Link an air cylinder's rod to a slide bar above it. Take the rod's axis as datum; travel is 6 mm along it. The bar's underside lies 25.6 above the axis and has two holes for M3 x 10 countersunk screws, 8 mm apart along the travel; 6 mm of each screw stands out below. On the rod's end sits a shoulder screw, its shoulder 5 mm in diameter and 16 long, between a 9 mm washer and a 9 mm head.

The rod pushes and pulls with up to 107 N. The bar has its own guides, and the two axes can be as much as 0.8 mm out of line; that must not load the rod sideways. On the way up the link passes a hatch 27 long and 12 wide. A sheet-metal flag hangs from its lower end, 15.5 below the axis, on two M3 screws 8 apart, which reach 5 mm in. 400 units a year.

A rigid link would force the rod to follow the bar's guides. So the shoulder passes through a 7 mm hole and floats 1 mm each way. Along the travel the block is 15.9 long on a 16 mm shoulder, so it slides freely across with only 0.1 of lost motion.

The block is a plain piece of 6061 flat bar, 15.9 x 10 in section and 41.1 high, from the flag's seat to the bar. At 10 wide it has 1 mm a side in the hatch. Sawing, facing to 15.9 and 41.1, drilling and tapping are enough for 400 a year.

The push acts 25.6 mm below the bar: 107 x 25.6 = 2,740 N·mm. Over the 12 mm from the far screw to the block's edge that is about 230 N, which an M3 carries easily.

Both ends have two M3 threads, 7.5 deep in 9 mm holes. The lower holes stop about 2 mm short of the cross hole.

The part in FreeCAD (millimetres):

```python
"""Drive block. X runs along the travel; the origin is the middle of the lower end, so the rod's axis lies at Z = 15.5."""

from math import radians, tan

import FreeCAD as App
import Part
from FreeCAD import Vector

TO_FLOOR = App.Placement(Vector(0, 0, 0), App.Rotation(Vector(1, 0, 0), 180))
HEIGHT = 69
GROOVE_D = 9.5
FLOOR = HEIGHT - GROOVE_D
CORE = {2: 1.6, 2.5: 2.05, 3: 2.5, 4: 3.3, 5: 4.2}  # tap drills by thread
PORTHOLE_Z = 35.5
PAD_T = 1.6
BAR_Z = FLOOR + PAD_T
CYL_Z = PORTHOLE_Z
SHOULDER_L = 16
FLOAT_HOLE = 7
BLOCK_L, BLOCK_W, BLOCK_Z, BLOCK_BOLTS, BLOCK_TAP, BLOCK_DRILL = SHOULDER_L - 0.1, 10, 20, 8, 7.5, 9
BLOCK_H = BAR_Z - BLOCK_Z


def drilled(d, depth):
    """A blind hole with the drill's point, down from the origin."""
    point = d / 2 * tan(radians(31))
    hole = Part.makeCylinder(d / 2, depth, Vector(0, 0, -depth))
    return hole.fuse(Part.makeCone(0, d / 2, point, Vector(0, 0, -depth - point)))


def tapped(thread, length, depth):
    hole = Part.makeCylinder(thread / 2, length, Vector(0, 0, -length))
    return hole.fuse(drilled(CORE[thread], depth))


block = Part.makeBox(BLOCK_L, BLOCK_W, BLOCK_H, Vector(-BLOCK_L / 2, -BLOCK_W / 2, 0))
block = block.cut(
    Part.makeCylinder(FLOAT_HOLE / 2, BLOCK_L + 2, Vector(-BLOCK_L / 2 - 1, 0, CYL_Z - BLOCK_Z), Vector(1, 0, 0))
)
bolt_hole = tapped(3, BLOCK_TAP, BLOCK_DRILL)
for end in (App.Placement(Vector(0, 0, BLOCK_H), App.Rotation()), TO_FLOOR):
    for x in (-BLOCK_BOLTS / 2, BLOCK_BOLTS / 2):
        place = end * App.Placement(Vector(x, 0, 0), App.Rotation())
        block = block.cut(bolt_hole.transformed(place.toMatrix()))

result = block.removeSplitter()
Part.show(result)
```
